Lid for the round pod of a small indoor drone; it also keeps four motors from lifting. Datum: pod axis and rim plane, z up, millimetres.
- Pod rim: radius 17 outside, 16 inside.
- Four arms on the 45° diagonals, 6.3 wide outside, 4.3 inside, end in cups of Ø8.4 outside; all rims at z 0. In the cups, Ø6 motors at radius 30.5, front faces z 2.5, each pulling up 0.2 N.
- Above them: Ø3.3 propeller hubs from z 3.9, blades above z 5.
- Each arm has a Ø1.6 hole from below at radius 22.6: outer face z -5, inner boss top z -2.1. Leads pass beside it.
- Pouch cell 23x17x8, long side on x, top z 0.4, to be held in place. It lies on foam, which is then squeezed by 0.6. Its thin end, top z -3.6, may carry nothing.
- Sensor leads enter at ±y through 1.2 wide rim notches, above 3.2 wide spokes with tops at z -1.5; shelter them.
- The cell gives off heat.
- 200,000 a year.

One ABS injection moulding does all the holding: a lid with four arms, each ending in a cap over its motor. The caps are 1 mm thick and stop at z = 3.5, which leaves 0.4 mm under the hubs. Their 4 mm holes are wider than the 3.3 mm hubs, so a propeller pushed on slightly too far still can't rub on them.

Bosses reach down to meet those in the arms. Tapping screws of 1.4 x 6 mm from below enter them by 3.1 mm, and the top stays free of heads.

Four ribs under the low dome bear on the pouch's body. Cheeks stand 0.5 mm off its sides and ends, with lead-ins so that the lid finds the cell by itself. The end cheeks stop 0.5 mm above the thin end, which stays unloaded.

Sixteen arc slots let the heat out. A small hood at front and back straddles the spoke and covers the leads' notch.

CAD program (build123d, mm):

```python
"""Pod cover. Here z counts from the ground under the drone's feet; the pod's rim plane, the brief's z = 0, is at z = 21.5."""

import functools
import math
from build123d import *

WALL = 1.0
DRAFT = 0.6
PLAY = 0.1
GRILLE_Z = 19  # floor of the leads' grooves in the spokes, whose tops lie GROOVE_H above it
GROOVE_H = 1.0
POD_R = 17
SEAM_Z = 21.5  # the cover sits on this level
ARM_W = 6.3
MOTOR_R = 30.5
CUP_R = 4.2
FLANGE_Z, LID_R, LID_Z, ARM_TOP_Z = 23.3, 12.7, 26.2, 23
LID_RIB_W, LID_RIB_H = 1.4, 0.3
VENTS = [(5.6, 1.1, 56), (8.1, 1.1, 58), (10.6, 1.1, 58), (14.4, 1.6, 38)]  # radius, width, angle
CAP_Z, CAP_NOTCH_W = 25, 2.2
CAP_HOLE_D = 4  # wider than the hub, which so cannot rub on the cap
ARM_SLOT_R, ARM_SLOT = 18.7, (1.0, 2.6)
HOOD_W, HOOD_R, HOOD_Z = 7.4, 19, (14.5, 22.2)
SCREW_R = 22.6
SCREW_PILOT = 1.1
SCREW_BOSS_D = 2.8
ARM_BOSS_Z = 19.4
CAN_D = 6
MOTOR_Z = CAP_Z - WALL  # its front face
CELL_SIZE, CELL_Z, CELL_ROOM = (23, 17, 8), 13.9, 0.5  # the pouch without its terrace; the room is on each side
CELL_RIB_Y, CELL_RIB_Z, DOME_RIB_R = 6.2, 20, 4
END_STOP_Z, CHEEK_Z, CHEEK_T, CHEEK_END, CELL_LEAD_IN = 18.4, 15.8, 0.9, 9, 0.5  # the cover's cheeks round the pouch
CEILING_Z = FLANGE_Z - WALL
CELL_TOP = CELL_Z + CELL_SIZE[2]


def polar(radius, angle):
    return Vector(radius, 0).rotate(Axis.Z, angle)


def turned(points, fillets=()):
    """A solid of revolution about z from (radius, z) corners; fillets: (corner's number, radius)."""
    with BuildPart() as part:
        with BuildSketch(Plane.XZ) as section:
            Polygon(*points, align=None)
            for corner, radius in fillets:
                fillet(section.vertices().sort_by_distance(Vector(points[corner]))[0], radius)
        revolve(axis=Axis.Z)
    return part.part


def radial(points, start, end, fillets=()):
    """A bar along x from start to end, whose section has these (y, z) corners and their mirror images."""
    corners = [*points, *((-y, z) for y, z in reversed(points))]
    with BuildPart() as part:
        with BuildSketch(Plane.YZ.offset(start)) as section:
            Polygon(*corners, align=None)
            for corner, radius in fillets:
                for spot in (corners[corner], corners[-1 - corner]):
                    fillet(section.vertices().sort_by_distance(Vector(spot))[0], radius)
        extrude(amount=end - start, dir=(1, 0, 0))
    return part.part


def drafted(half, z, widest=GRILLE_Z, draft=DRAFT):
    """The corner at height z of a wall that stands half off its middle at its widest level."""
    return half - math.tan(math.radians(draft)) * abs(z - widest), z


def screw_pilot(mouth, end):
    """The pilot hole of a tapping screw that comes from below, with its lead-in."""
    r = SCREW_PILOT / 2
    return turned([(0, mouth), (r + 0.25, mouth), (r, mouth + 0.3), drafted(r, end, mouth + 0.3), (0, end)])


def lid_dome(lift):
    """The cover's dome as a solid that stands on the seam, raised or lowered by lift."""
    radius = (LID_R**2 + (LID_Z - FLANGE_Z) ** 2) / (2 * (LID_Z - FLANGE_Z))
    with BuildPart() as part:
        with BuildSketch(Plane.XZ):
            with BuildLine():
                RadiusArc((0, LID_Z + lift), (LID_R, FLANGE_Z + lift), radius)
                Polyline((LID_R, FLANGE_Z + lift), (LID_R, SEAM_Z), (0, SEAM_Z), (0, LID_Z + lift))
            make_face()
        revolve(axis=Axis.Z)
    return part.part.rotate(Axis.Z, 33)


@functools.cache
def cover_hollow():
    """The room under the lid, its arms and their caps."""
    with BuildPart() as part:
        add(turned([(0, SEAM_Z), (POD_R - WALL, SEAM_Z), (POD_R - WALL, CEILING_Z), (0, CEILING_Z)]))
        add(lid_dome(-WALL))
        with PolarLocations(0, 4, 45):
            add(radial([(ARM_W / 2 - WALL, SEAM_Z), (ARM_W / 2 - WALL, ARM_TOP_Z - WALL)], POD_R - 2, MOTOR_R))
        with PolarLocations(MOTOR_R, 4, 45):
            add(turned([(0, SEAM_Z), (CAN_D / 2 + 0.35, SEAM_Z), (CAN_D / 2 + 1.5 * PLAY, SEAM_Z + 0.4), (CAN_D / 2 + PLAY, MOTOR_Z), (0, MOTOR_Z)]))
    return part.part


def vent(radius, width, angle):
    with BuildSketch() as slot:
        Circle(radius + width / 2)
        Circle(radius - width / 2, mode=Mode.SUBTRACT)
        Polygon((0, 0), polar(2 * radius, -angle / 2), polar(2 * radius, angle / 2), align=None, mode=Mode.INTERSECT)
        fillet(slot.vertices().filter_by(lambda v: abs(v.Y) > 0.1), 0.35)
    return slot.sketch


def hood():
    """A roof on two cheeks over the notch where a side emitter's leads enter the pod."""
    with BuildPart() as part:
        add(radial([(HOOD_W / 2, SEAM_Z), (HOOD_W / 2, HOOD_Z[1])], POD_R - WALL, HOOD_R))
        with BuildSketch(Plane.XY.offset(SEAM_Z)):
            with Locations(((POD_R + PLAY + HOOD_R) / 2, 0)):
                Rectangle(HOOD_R - POD_R - PLAY, HOOD_W)
        extrude(amount=SEAM_Z - HOOD_Z[0], dir=(0, 0, -1), taper=DRAFT)
        gap = HOOD_W / 2 - WALL - 0.1
        add(radial([(gap + 0.06, HOOD_Z[0]), (gap, GRILLE_Z + GROOVE_H + 0.4)], POD_R, HOOD_R), mode=Mode.SUBTRACT)
    return part.part


def cell_stop(face, start, end, bottom):
    """Two flat cheeks across x for the pouch, from y = start to end and mirrored, with a lead-in. A rib behind each leads the cover into the pod."""
    rim, top = math.sqrt((POD_R - WALL - PLAY) ** 2 - (CELL_RIB_Y + WALL / 2) ** 2), CEILING_Z + WALL / 2
    with BuildPart() as part:
        with BuildSketch(Plane.XY.offset(top)):
            with Locations((face, start)):
                Rectangle(CHEEK_T, end - start, align=Align.MIN)
            with Locations((face, CELL_RIB_Y)):
                Rectangle(POD_R - face, WALL, align=(Align.MIN, Align.CENTER))
            mirror(about=Plane.XZ)
        extrude(amount=top - bottom, dir=(0, 0, -1), taper=DRAFT)
        with BuildSketch(Plane.XZ):
            Polygon((face - 1, top), (face - 1, bottom + 2 * (1 + CELL_LEAD_IN)), (face + CELL_LEAD_IN, bottom), (face + 1.2 * WALL, bottom),
                    (rim, CELL_RIB_Z + 0.5), (rim, SEAM_Z), (rim + 0.8, SEAM_Z), (rim + 0.8, top), align=None)
        extrude(amount=POD_R, both=True, mode=Mode.INTERSECT)
    return part.part


def dome_rib():
    """A rib under the dome that bears on the cell's body, so that its protection circuit carries no load."""
    with BuildPart() as part:
        add(radial([(WALL / 2 - 0.05, CELL_TOP), (WALL / 2, LID_Z)], DOME_RIB_R, LID_R - 0.5, [(0, 0.2)]))
        add(lid_dome(-WALL / 2), mode=Mode.INTERSECT)
    return part.part


with BuildPart() as ribs:
    add(lid_dome(LID_RIB_H))
    with BuildSketch(Plane.XY.offset(SEAM_Z)):
        with PolarLocations(0, 2, 45, 180):
            Rectangle(2 * POD_R, LID_RIB_W)
    extrude(amount=10, mode=Mode.INTERSECT)
with BuildPart() as cover:
    add(turned([(0, SEAM_Z), (POD_R, SEAM_Z), drafted(POD_R, FLANGE_Z, SEAM_Z), (0, FLANGE_Z)], [(2, 0.9)]))
    add(lid_dome(0))
    add(ribs.part)
    with PolarLocations(0, 4, 45):
        add(radial([(ARM_W / 2, SEAM_Z), drafted(ARM_W / 2, ARM_TOP_Z, SEAM_Z)], POD_R - 2, MOTOR_R, [(1, 0.7)]))
    with PolarLocations(MOTOR_R, 4, 45):
        add(turned([(0, SEAM_Z), (CUP_R, SEAM_Z), drafted(CUP_R, CAP_Z, SEAM_Z), (0, CAP_Z)], [(2, 0.8)]))
    with PolarLocations(0, 2, 90):
        add(hood())
    add(cover_hollow(), mode=Mode.SUBTRACT)
    with PolarLocations(0, 2):  # these stop the pouch's ends, above its terrace
        add(cell_stop(CELL_SIZE[0] / 2 + CELL_ROOM, 0, CELL_RIB_Y + WALL / 2, END_STOP_Z))
    with PolarLocations(0, 2, 90):
        add(cell_stop(CELL_SIZE[1] / 2 + CELL_ROOM, CELL_RIB_Y - WALL / 2, CHEEK_END, CHEEK_Z))
    with PolarLocations(0, 4, 45):
        add(dome_rib())
    with PolarLocations(SCREW_R, 4, 45):
        add(turned([(0, ARM_BOSS_Z), (SCREW_BOSS_D / 2 - 0.05, ARM_BOSS_Z), (SCREW_BOSS_D / 2, CEILING_Z), (0, CEILING_Z)]))
        add(screw_pilot(ARM_BOSS_Z, FLANGE_Z), mode=Mode.SUBTRACT)
    with BuildSketch(Plane.XY.offset(ARM_TOP_Z - WALL)):
        with PolarLocations(0, 4):
            for size in VENTS:
                add(vent(*size))
        with PolarLocations(ARM_SLOT_R, 4, 45):
            RectangleRounded(*ARM_SLOT, 0.35)
    extrude(amount=5, mode=Mode.SUBTRACT)
    with BuildSketch(Plane.XY.offset(MOTOR_Z - 0.4)):
        with PolarLocations(MOTOR_R, 4, 45):
            Circle(CAP_HOLE_D / 2)
        with PolarLocations(MOTOR_R + CUP_R - 0.5, 4, 45):
            Rectangle(2, CAP_NOTCH_W)
    extrude(amount=2, mode=Mode.SUBTRACT)

result = cover.part
```
